The landing legs of a 5.4 kg octocopter are two upright arches, 3 mm thick, standing one behind the other with 110 mm between their inner faces. This part ties them together at four places, so that one arch can't shift sideways against the other when it touches the ground first. At each place both arches have a slot 9.1 by 2.1 mm. A round spacer 6 mm thick and 109.8 mm long runs alongside, its centre 6.3 mm from the slot's mid-plane, and its screws draw the arches inward. Allow 13 N across each end, a quarter of the craft's weight. The yearly need is 600, for use on grass and gravel.

A flat strip with a tab at each end is enough, routed from 2 mm phenolic laminate to suit the slots. It stays 2.3 mm clear of the spacer.

The shoulders are 110 mm apart, so they set the distance between the arches, and the spacer's screws pull the arches hard against them. The strip is 18 mm wide, twice the tab, which gives a 4.5 mm shoulder on each side to resist tilting.

With 13 N across the end and half of 110 mm as the lever, the end moment is 0.72 N·m. If the 9 mm tab had to take all of it alone, the stress would be 26 MPa, which the laminate stands. In the full width it is under 7 MPa.

The tabs are 3 mm long and end flush with the arches' outer faces, so they don't catch grass. Their tips are chamfered by 0.3 mm to find the slots, and small reliefs at their roots let the shoulders seat.

CAD program (build123d, mm):

```python
"""Leg brace."""

from build123d import *

PLATE, LEG_PLATE = 2, 3
RELIEF_R = 0.85
BREAK = 0.3
LEG_GAP = 110
BRACE_WIDTH = 18
BRACE_TAB = 9


def mirrored(half):
    return [*half, *((-x, y) for x, y in reversed(half))]


def add_tabs(places, length, depth=PLATE):
    """Each tab stands on its place's x axis and points along its y; its corners lead it in."""
    with Locations(*places):
        Polygon(*mirrored([(length / 2, 0), (length / 2, depth - BREAK), (length / 2 - BREAK, depth)]), align=None)
        with GridLocations(length + 2 * RELIEF_R, 0, 2, 1):
            Circle(RELIEF_R, mode=Mode.SUBTRACT)


def both_edges(x, half_width):
    return [Pos(x, half_width), Pos(x, -half_width) * Rot(0, 0, 180)]


with BuildPart() as brace:
    with BuildSketch():
        Rectangle(BRACE_WIDTH, LEG_GAP)
        add_tabs(both_edges(0, LEG_GAP / 2), BRACE_TAB, LEG_PLATE)
    extrude(amount=PLATE)

result = brace.part
```
